This part takes the push of both front suspension struts of a robotic mower and passes it to the plastic nose. From a plane that rises 20.5° to the rear, the struts stand square to it, 95 mm each side of the middle: each spring, 22 mm outside, seats 3 mm below the plane, and a rubber stop inside it, 12 mm across at its tip, ends 42 mm below and must meet a face after 6 mm of travel. Four upright 4.2 mm screws hold it on level bosses, 9 mm across at the top, 40 mm each side, 32 mm ahead of and 21 mm behind the strut line measured level, their tops 3 mm straight under the plane; the nose leaves 9.8 mm of depth square to the plane, a cap with a 27.8 mm bore covers each strut, and a 32 mm wide headlamp, leaning back 23° from upright, stands over the middle, its foot 7 mm up and, along the slope, 20 mm behind the strut line. Two upright 6 mm pegs of the nose's cover pass through the part, 22 mm each side and 19 mm ahead of the strut line, and the lamp's lead passes 30 mm behind it in the middle, both measured level. A hard landing gives 440 N on one strut; the part is exposed to rain, and 60,000 a year are needed.

The struts stand 55 mm outboard of the screws, so this is a beam in bending: 440 × 55 = 24,200 N mm. In die-cast A380 a 3 mm skin with a rim and three ribs, 9 mm deep overall, has a section modulus of about 240 mm³ at the screws. That gives some 100 MPa, against a yield near 160. Openings beside the ribs let the cover's pegs and the lamp's lead through, and save metal.

Each strut gets a tube 32 mm long with a bore of about 24 mm, which surrounds the spring with 0.8 mm or more to spare at rest. A hollow core in its middle ends 36 mm below the plane and is the face that the rubber stop meets.

The screws stand upright while the plate slopes, so each has a level seat above and below. The 6 mm holes run along the struts. Centred on the screws at the upper seat, they would have their front edge at the lower one 3 / cos 20.5° − 3 × tan 20.5° = 2.08 mm from the screw's axis, less than its radius of 2.1 mm, so they lie 0.4 mm further forward. That makes it 2.08 + 0.4 / cos 20.5° = 2.51 mm, 0.4 mm clear of the screw, and the 8 mm head still covers the hole's front edge by over 0.3 mm. The rear bosses, which grow by 1° a side downward, would run 0.1 mm into the tip of a rib 13 mm behind the strut line; the rearmost rib therefore stands at 12 mm, 0.9 mm clear of them. A 27.6 mm ring on top centres each cap, and two lugs carry the lamp. All of it draws along the struts, so the die needs no slides. For this the screw seats narrow by 2° both upward and downward from within the skin; if they widened downward all the way, the 3 mm below the skin would be an undercut of 0.1 mm. Paint protects the casting outdoors.

The part in CadQuery (millimetres):

```python
"""Spring bridge. It is built on the sloping plane, z = 0, with the strut line at y = 0 and y toward the rear.
NOSE_AT, POST_Y, BRIDGE_SCREWS, LAMP_Y and LAMP_Z are in the mower's level axes, where the strut line is at y = -173."""

import math
import cadquery as cq

SKIN = 2.2
NOSE_TILT, NOSE_AT = 20.5, (-231, 166)  # the lower edge of the nose cover
POST_X, POST_Y, BRIDGE_DOWN, BRIDGE_DEEP = 95, -173, 3.5, 9
BRIDGE = [(56, -60, 3), (119, -9, 18), (113, 21, 18), (63, 39, 3)]
BRIDGE_SCREWS = [(40, -205), (40, -152)]
SPRING_TOP = -3
LAMP_Y = -163
LAMP_Z = 206.5
LAMP_LEAN = 23


def tan(degrees):
    return math.tan(math.radians(degrees))


def whole(half):
    """The outline of which this is the +x side."""
    return [*half, *[(-x, y, r) for x, y, r in reversed(half)]]


def pairs(places):
    """Each place, and its twin on the other side."""
    return [(side * x, *rest) for x, *rest in places for side in (1, -1)]


def oblong(w, l, r=0, at=(0, 0)):
    return [(at[0] + i * w / 2, at[1] + j * l / 2, r) for i, j in ((1, -1), (1, 1), (-1, 1), (-1, -1))]


def corners(outline):
    """Each corner with the directions into it and out of it."""
    spots = [cq.Vector(x, y) for x, y, r in outline]
    for k, (x, y, r) in enumerate(outline):
        yield spots[k], r, (spots[k] - spots[k - 1]).normalized(), (spots[(k + 1) % len(spots)] - spots[k]).normalized()


def inset(outline, by):
    """The outline moved inward, with its radii."""
    moved = []
    for p, r, a, b in corners(outline):
        q = p + cq.Vector(-a.y - b.y, a.x + b.x) * (by / (1 + a.dot(b)))
        moved.append((q.x, q.y, r and max(r - by * math.copysign(1, a.cross(b).z), 0.5)))
    return moved


def loop(outline, height=0):
    """The outline as a wire, at a height."""
    path = cq.Workplane("XY", origin=(0, 0, height))
    for k, (p, r, a, b) in enumerate(corners(outline)):
        half = math.acos(max(-1, min(1, a.dot(b)))) / 2
        start, end = p - a * (r * math.tan(half)), p + b * (r * math.tan(half))
        path = path.lineTo(start.x, start.y) if k else path.moveTo(start.x, start.y)
        if r:
            middle = p + (b - a).normalized() * (r / math.cos(half) - r)
            path = path.threePointArc((middle.x, middle.y), (end.x, end.y))
    return path.close().val()


def slab(outline, *levels):
    """A solid through the outline at each level (inset, height)."""
    return cq.Solid.makeLoft([loop(inset(outline, by), height) for by, height in levels], True)


def prism(outline, z0, z1, draft, by=0):
    """The outline, inset at z0, extruded to z1; draft narrows it on the way."""
    return slab(outline, (by, z0), (by + abs(z1 - z0) * tan(draft), z1))


def block(x0, x1, y0, y1, z0, z1):
    return cq.Solid.makeBox(x1 - x0, y1 - y0, z1 - z0, cq.Vector(x0, y0, z0))


def pin(d, z0, z1, at=(0, 0), draft=0):
    """A round boss or hole, d across at z0; draft narrows it toward z1."""
    length = abs(z1 - z0)
    base, way = cq.Vector(at[0], at[1], z0), cq.Vector(0, 0, math.copysign(1, z1 - z0))
    if draft:
        return cq.Solid.makeCone(d / 2, d / 2 - length * tan(draft), length, base, way)
    return cq.Solid.makeCylinder(d / 2, length, base, way)


def turned(profile):
    """A round piece from its half section (r, z)."""
    return cq.Workplane("XZ").polyline(profile).close().revolve(360, (0, 0), (0, 1))


def both(shape):
    return [shape, shape.mirror("YZ")]


def nose_z(y):
    return NOSE_AT[1] + (y - NOSE_AT[0]) * tan(NOSE_TILT)


def bridge_z(y):
    return nose_z(y) - BRIDGE_DOWN


BRIDGE_PLACE = cq.Location(cq.Vector(0, POST_Y, bridge_z(POST_Y)), cq.Vector(1, 0, 0), NOSE_TILT)
LAMP_PLACE = cq.Location(cq.Vector(0, LAMP_Y, LAMP_Z), cq.Vector(1, 0, 0), 90 - LAMP_LEAN)
LENS_T = 1.5
LAMP, LAMP_SEAT = (32, 11, 8), LAMP_PLACE * cq.Location(cq.Vector(0, 0, -SKIN - LENS_T - 5))  # the lamp stands on the spring bridge, 1 behind its lens

to_bridge = BRIDGE_PLACE.inverse
posts = pairs([(POST_X, 0)])
windows = [oblong(58, 20, 6, (0, -22)), oblong(18, 24, 4, (0, 33)), *[[(s * x, y, r) for x, y, r in [(65, -26, 2), (74, -14, 2), (73, 17, 2), (66, 21, 2)][::s]] for s in (1, -1)]]
panels = [[(62, -50, 1), (93, -24, 1), (81, -18, 1), (62, -38, 1)], [(68, 26, 1), (88, 17, 1), (97, 21, 1), (68, 32, 1)]]  # recessed

bridge = cq.Workplane(obj=slab(whole(BRIDGE), (0, -BRIDGE_DEEP), (0.16, -1.2), (1.4, 0)))
bridge = bridge.cut(prism(whole(BRIDGE), -BRIDGE_DEEP - 1, -3, 3, 2.4).cut(*[prism(w, -11, 0, -3, -2.2) for w in windows]))
for y in (-5, 4, 12):  # ribs; the last one clears the nose's rear bosses
    bridge = bridge.union(prism(oblong(128, 2.4, at=(0, y)), -BRIDGE_DEEP, -2, -2))
for w in windows:
    bridge = bridge.cut(prism(w, -BRIDGE_DEEP - 1, 1, -2))
for panel in panels:
    for recess in both(prism(panel, 1, -0.8, 10)):
        bridge = bridge.cut(recess)

lamp_foot = to_bridge * LAMP_SEAT * cq.Location(cq.Vector(0, -LAMP[1] / 2, 0))
lug = prism(oblong(3.8, 6, 0.8, (12, lamp_foot.toTuple()[0][1])), -1, 14, 2)
for piece in both(lug.cut(block(-30, 30, 0, 20, -20, 20).moved(lamp_foot))):  # the headlight's lugs
    bridge = bridge.union(piece)

post = turned([(0, -1), (0, -32), (14.3, -32), (14.8, -15), (16.4, -14), (16.8, -1)])
spring = turned([(12.4, -33), (11.8, SPRING_TOP), (6.4, SPRING_TOP), (5.4, -33)])
for at in posts:
    bridge = (
        bridge.union(post.translate((*at, 0)))
        .union(pin(27.6, -1, 3, at, 3))
        .cut(spring.translate((*at, 0)))
        .union(pin(10.6, -36, -31, at, -1.5))  # bump stop's anvil
        .cut(pin(5, -33, 4, at, -1.8))
        .cut(pin(23, 0, 4, at, -4))
    )


def level(y, z0, z1):
    """A level layer, between heights from the bridge's top at y."""
    return block(-99, 99, -300, 0, bridge_z(y) + z0, bridge_z(y) + z1).moved(to_bridge)


for x, y in pairs(BRIDGE_SCREWS):  # level seats for upright screws
    at = (to_bridge * cq.Location(cq.Vector(x, y, bridge_z(y)))).toTuple()[0][:2]
    for end in (4, -8):  # narrows both ways from within the skin, to draw
        bridge = bridge.union(pin(15, -1.5, end, at, 2).intersect(level(y, -3, 0)))
    bridge = (
        bridge.cut(pin(11.5, -4, 5, at, -3).intersect(level(y, 0, 20)))
        .cut(pin(12, 3, -10, at, -3).intersect(level(y, -20, -3)))
        .cut(pin(6, 4, -10, (at[0], at[1] - 0.4)))  # the hole lies forward, to clear the upright screw at the lower seat
    )

result = bridge
```
